- Closes the battery bay in the underside of a robot mower; the owner's workshop opens it to change the pack.
- Datum: centre of the bay's mouth, on the body's flat lower face. The mouth is 163.8 x 71.8 mm with corners of 6.9 mm.
- Six thread-forming 3.5 mm screws enter the body at x = 0 and ±80, y = −47 and +45.
- A foam frame lies between hatch and body. It must end up 2 mm thick, and then pushes back with 0.3 N per mm of its run, about 480 mm.
- A strap carries the battery, so the hatch doesn't.
- Room: 9 mm below the face, screw heads included; 6 mm up into the mouth, where the strap's screw heads begin.
- Hose jets, wet grass, knocks from the lawn.
- 50,000 a year.

The foam pushes with 0.3 x 480 = 144 N, about 24 N a screw. Strength is no issue; the edge must stay straight between screws, over 80 mm along the sides and 92 mm across the ends.

I mould it in PP-GF30 as a 2.8 mm plate of 180 x 88 mm, with round lugs at the screws. A lip 2.2 mm thick and 7 mm high enters the mouth with about 0.3 mm of play a side. It stiffens the edge, centres the hatch and keeps the foam in place. Four ribs cross the plate between the lip's long sides.

Round each screw a post stands 2 mm above the plate. It lands on the body and sets the foam's thickness, so an eager screwdriver can't crush it.

Plate and foam take 4.8 mm below the body, and the screw heads about 3 mm more, inside the 9 allowed. The parting is flat at the inner face, and no slide is needed. The outer face has four shallow slots.

The model, in FreeCAD:

```python
"""Battery hatch. Its outer face lies on z = 0, and z points up into the bay; the centre of the bay's mouth, on the body's lower face, is at (0, 74, 4.8)."""

import math
import FreeCAD as App
import Part
from FreeCAD import Vector

LEAST_DRAFT = 0.6
CASE_SCREW = (3.5, 13)
FOAM_GAP = 2
BAY_Y = (39, 109)
BAY_LEDGE_HALF = 81
HATCH, HATCH_T = (90, 29, 117), 2.8
HATCH_SCREWS = [(x, y) for x in (-80, 0, 80) for y in (27, 119)]


def tan(degrees):
    return math.tan(math.radians(degrees))


def outline(oblong, z=0.0, inset=0.0):
    """A closed outline at height z of an oblong (x0, x1, y0, y1, radius), counter-clockwise, moved inward by inset."""
    x0, x1, y0, y1, r = oblong
    centres = [(x1 - r, y0 + r, 270), (x1 - r, y1 - r, 0), (x0 + r, y1 - r, 90), (x0 + r, y0 + r, 180)]
    arcs = [Part.makeCircle(r - inset, Vector(x, y, z), Vector(0, 0, 1), start, start + 90) for x, y, start in centres]
    edges = []
    for a, b in zip(arcs, arcs[1:] + arcs[:1]):
        edges += [a, Part.makeLine(a.Vertexes[-1].Point, b.Vertexes[0].Point)]
    return Part.Wire(edges)


def stack(*outlines):
    return Part.makeLoft(list(outlines), True, True)


def prism(oblong, z0, z1, inset, draft):
    """The outline drawn from z0 to z1; it narrows on the way by draft."""
    return stack(outline(oblong, z0, inset), outline(oblong, z1, inset + abs(z1 - z0) * tan(draft)))


def block(x0, x1, y0, y1, z0, z1):
    return Part.makeBox(x1 - x0, y1 - y0, z1 - z0, Vector(x0, y0, z0))


def post(at, d, z0, z1, draft=0.0):
    """A round post, d across at z0; it widens toward z1 by draft."""
    base, axis, high = Vector(*at, z0), Vector(0, 0, z1 - z0), abs(z1 - z0)
    if draft:
        return Part.makeCone(d / 2, d / 2 + high * tan(draft), high, base, axis)
    return Part.makeCylinder(d / 2, high, base, axis)


def clearance(at, screw, z0, z1):
    return post(at, screw[0] + 0.4, z0, z1)


def rib(a, b, thick, root, tip, draft=LEAST_DRAFT):
    """A drafted rib from a to b; it is `thick` at its root."""
    a, b = Vector(*a, 0), Vector(*b, 0)
    along = (b - a).normalize()
    across = Vector(-along.y, along.x, 0)

    def edge(z, less):
        up = Vector(0, 0, z)
        start, end = a + along * less + up, b - along * less + up
        side = across * (thick / 2 - less)
        return Part.makePolygon([start - side, end - side, end + side, start + side, start - side])

    return stack(edge(root, 0), edge(tip, abs(tip - root) * tan(draft)))


def lugged(oblong, lugs, r, thick, draft):
    """A plate with a round lug about each of its screws; it narrows downward."""
    plate = prism(oblong, thick, 0, 0, draft)
    return plate.multiFuse([post(p, 2 * r, thick, 0, -draft) for p in lugs]).removeSplitter()


def lip(opening, z, thick, high=3.5):
    """A lip that enters an opening, and holds its gasket in place."""
    return prism(opening, z - 0.5, z + high, 0.25, 2).cut(prism(opening, z - 1, z + high + 0.5, 0.3 + thick, -17.5 / high))


HATCH_PLAN = (-HATCH[0], HATCH[0], *HATCH[1:], 10)
BAY_MOUTH = (-BAY_LEDGE_HALF - 0.9, BAY_LEDGE_HALF + 0.9, BAY_Y[0] - 0.9, BAY_Y[1] + 0.9, 6.9)

hatch = lugged(HATCH_PLAN, HATCH_SCREWS, 6, HATCH_T, LEAST_DRAFT)
hatch = hatch.multiFuse([post(p, 8, HATCH_T - 1, HATCH_T + FOAM_GAP) for p in HATCH_SCREWS]).removeSplitter()  # they set the gasket's squeeze
ribs = [rib((x, BAY_Y[0] + 0.5), (x, BAY_Y[1] - 0.5), 2, HATCH_T - 1, HATCH_T + 6) for x in (-50, -17, 17, 50)]
hatch = hatch.multiFuse([lip(BAY_MOUTH, HATCH_T, 2.2, 7)] + ribs).removeSplitter()
hatch = hatch.cut([clearance(p, CASE_SCREW, -1, 6) for p in HATCH_SCREWS])
hatch = hatch.cut([block(x - 11, x + 11, y - 1, y + 1, -1, 0.8) for x in (-39, 39) for y in (HATCH[1] + 3, HATCH[2] - 3)])

result = hatch.removeSplitter()
Part.show(result)
```
